- Fixed half of a drone arm's folding hinge, and the spacer between two hub plates 26 mm apart.
- Datum: pivot axis, x outward, z up. The lower plate's face is at z = -9.5; the plates end at x = -8.
- Plate screws, M2.5 x 6 through 1.5 mm: x = -37 and -17, y = ±9, from above and below.
- Arm: 3.96 mm pivot, lugs 14.8 mm wide. Locked, it rises 5° and butts with a square face 4.5 mm from the pivot. Folded 95°, that face lies level at z = -4.5.
- Latch pin, 2.97 mm, along y: home at x = -8, z = 9.5; slides 4.8 mm in and 3 mm out. Its knobs begin at y = ±10.7. On its middle rides a 5 mm sleeve, 14.6 mm long, with a 5.6 mm rib, 1.2 mm wide, that stands in the spring's mouth.
- Latch spring: 4 mm outside, 18.6 mm long at home, outer end at x = -10.4.
- Motor wires pass through lengthwise, low down.
- Loads: 2.8 N m upward; 1 kN up on the latch pin.
- 2,400 a year.

Pivot, latch and both stops must keep their places to each other, so they belong in one piece. I mill it from 6061-T6, which is light and holds threads.

The body is 23 mm wide. Two 3 mm cheeks reach out from it, 15 mm apart, leaving the lugs 0.1 mm a side. The cheeks' ends lean back 5° to meet the locked arm squarely, and their undersides lie 4.5 mm below the pivot to stop the folded one.

The latch slots are 3.05 mm high, with 2.5 mm of metal above. Half of the 1 kN on that strip, taken as a fixed beam with the pin at home, 0.9 mm outward of the slot's middle, gives about 185 MPa over the slot's straight part, or 250 over its full length, against a yield near 275. That last leaves only a tenth in hand; a load test must confirm it. The spring lies in a 4.5 mm bore that ends at x = -29.

An 11 x 14 mm channel along the underside takes the wires. A 12 x 20 mm window in each side saves mass and opens into it. Lead-ins at the bores, slots and fork help assembly. Each cheek also has a 2 mm hole over the pivot.

The part in CadQuery (millimetres):

```python
"""Hinge base."""

from math import cos, radians, sin, tan
import cadquery as cq

DIHEDRAL = 5                    # the locked arms rise outward
PITCH = {2: 0.4, 2.5: 0.45, 3: 0.5}
DRILL_POINT = 118
HUB_GAP = 26
HINGE_SCREW_R, HINGE_SCREW_Y = (71, 91), 9
EDGE = 0.3                      # chamfers and lead-ins
PIVOT_R, PIVOT_RISE, PIVOT_D = 108, 9.5, 4
BASE_BACK, BASE_FRONT, BASE_WIDTH = -40.5, -13.5, 23
BASE_TOP, BASE_BOTTOM = HUB_GAP - PIVOT_RISE, -PIVOT_RISE
SHOULDER = 4.5                  # pivot to the cheeks' end and underside, the two stops
CHEEK_TOP, CHEEK_OUT, CHEEK_IN = 13.5, 10.5, 7.5
CHEEK_NOSE, BASE_FILLET = 5, 2.2
FORK_BACK, FORK_LEAD_IN = -15.5, 0.4
CHEEK_HOLE_D, CHEEK_HOLE_Z = 2, 8
CHANNEL_WIDTH, CHANNEL_TOP = 11, 4.5            # way for the wires
WINDOW_X, WINDOW_SIZE, WINDOW_DEPTH = -27, (12, 20), 7
BASE_THREAD, BASE_DRILL = 5.5, 7.5
LATCH_X, LATCH_Z, LATCH_TRAVEL = -8, 9.5, 4.8
LATCH_TAKE_UP = 3
LATCH_D, LATCH_PLAY, LATCH_SLOT = 3, 0.03, 3.05
SPRING_BORE, SPRING_SEAT = 4.5, -29


def tap_drill(d):
    return d - PITCH[d]


def drill_tip(d):
    return d / 2 / tan(radians(DRILL_POINT / 2))


def tapped_hole(d, thread, drilled):
    """A blind tapped hole from z = 0 downward, with the drill's point."""
    core = tap_drill(d)
    return (
        cq.Workplane("XZ")
        .polyline([(0, 0), (0, -drilled - drill_tip(core)), (core / 2, -drilled), (core / 2, -thread), (d / 2, -thread), (d / 2, 0)])
        .close()
        .revolve(360, (0, 0, 0), (0, 1, 0))
    )


HINGE_HOLES = [(r - PIVOT_R, side * HINGE_SCREW_Y) for r in HINGE_SCREW_R for side in (-1, 1)]


def cheek_end(z):
    """The cheeks' end leans back by the dihedral."""
    return (SHOULDER - z * sin(radians(DIHEDRAL))) / cos(radians(DIHEDRAL))


def base_profile():
    """Side outline of the hinge base, over its full width."""
    nose, brow = (cheek_end(-SHOULDER), -SHOULDER), (cheek_end(CHEEK_TOP), CHEEK_TOP)
    body = (
        cq.Workplane("XZ", origin=(0, BASE_WIDTH / 2, 0))
        .polyline([(BASE_BACK, BASE_BOTTOM), (BASE_FRONT, BASE_BOTTOM), (BASE_FRONT, -SHOULDER), nose, brow,
                   (BASE_FRONT, CHEEK_TOP), (BASE_FRONT, BASE_TOP), (BASE_BACK, BASE_TOP)])
        .close()
        .extrude(BASE_WIDTH)
    )
    corners = [(nose, CHEEK_NOSE), (brow, BASE_FILLET),
               ((BASE_FRONT, -SHOULDER), BASE_FILLET), ((BASE_FRONT, CHEEK_TOP), BASE_FILLET)]
    for (x, z), radius in corners:
        body = body.edges(cq.selectors.NearestToPointSelector((x, 0, z))).fillet(radius)
    return body


def base_window():
    width, height = WINDOW_SIZE
    return (
        cq.Workplane("XY")
        .box(width, WINDOW_DEPTH, height)
        .edges("|Y")
        .fillet(BASE_FILLET)
        .translate((WINDOW_X, 0, (BASE_TOP + BASE_BOTTOM) / 2))
    )


window = base_window()
hole = tapped_hole(2.5, BASE_THREAD, BASE_DRILL)
half, reach = BASE_WIDTH / 2, 2 * SHOULDER
slot_travel = LATCH_TRAVEL + LATCH_TAKE_UP - (LATCH_SLOT - LATCH_D + LATCH_PLAY)

# latch slot, pivot bore and cheek hole
cross_holes = (
    cq.Workplane("XZ", origin=(0, half, 0))
    .moveTo(LATCH_X + (LATCH_TAKE_UP - LATCH_TRAVEL) / 2, LATCH_Z)
    .slot2D(slot_travel + LATCH_SLOT, LATCH_SLOT)
    .moveTo(0, 0)
    .circle(PIVOT_D / 2)
    .moveTo(0, CHEEK_HOLE_Z)
    .circle(CHEEK_HOLE_D / 2)
    .extrude(BASE_WIDTH)
)
base = base_profile().cut(cross_holes)

# the cheeks stand back from the sides; a window in each side saves weight
for side in (-1, 1):
    base = base.cut(
        cq.Workplane("XY")
        .box(reach - FORK_BACK, half - CHEEK_OUT, HUB_GAP, centered=(False, True, False))
        .translate((FORK_BACK, side * (half + CHEEK_OUT) / 2, BASE_BOTTOM))
    )
    base = base.cut(window.translate((0, side * (half - WINDOW_DEPTH / 2), 0)))

# fork between the cheeks
base = base.cut(
    cq.Workplane("XY")
    .box(reach - FORK_BACK, 2 * CHEEK_IN, HUB_GAP, centered=(False, True, False))
    .translate((FORK_BACK, 0, BASE_BOTTOM))
)

# wire channel along the underside
base = base.cut(
    cq.Workplane("XY")
    .box(BASE_FRONT - BASE_BACK, CHANNEL_WIDTH, CHANNEL_TOP - BASE_BOTTOM, centered=(False, True, False))
    .translate((BASE_BACK, 0, BASE_BOTTOM))
)

# bore of the latch spring
base = base.cut(
    cq.Workplane("YZ", origin=(SPRING_SEAT, 0, LATCH_Z))
    .circle(SPRING_BORE / 2)
    .extrude(FORK_BACK - SPRING_SEAT)
)

# lead-ins: pivot bore, latch slot, spring bore and the fork's mouth
mouths = [wire for face in base.faces("|Y").vals() if abs(abs(face.Center().y) - CHEEK_OUT) < 1e-6
          for wire in face.innerWires() if wire.BoundingBox().zlen > CHEEK_HOLE_D + EDGE]
mouths += [wire for face in base.faces("|X").vals() if abs(face.Center().x - FORK_BACK) < 1e-6 for wire in face.innerWires()]
base = base.newObject([edge for wire in mouths for edge in wire.Edges()]).chamfer(EDGE)
base = base.cut(
    cq.Workplane("XY", origin=(0, 0, -BASE_TOP))
    .pushPoints([(SHOULDER, -CHEEK_IN), (SHOULDER, CHEEK_IN)])
    .polygon(4, 2 * FORK_LEAD_IN)
    .extrude(2 * BASE_TOP)
    .rotate((0, 0, 0), (0, 1, 0), -DIHEDRAL)
)

for x, y in HINGE_HOLES:
    base = base.cut(hole.translate((x, y, BASE_TOP)))
    base = base.cut(hole.rotate((0, 0, 0), (1, 0, 0), 180).translate((x, y, BASE_BOTTOM)))

result = base
```
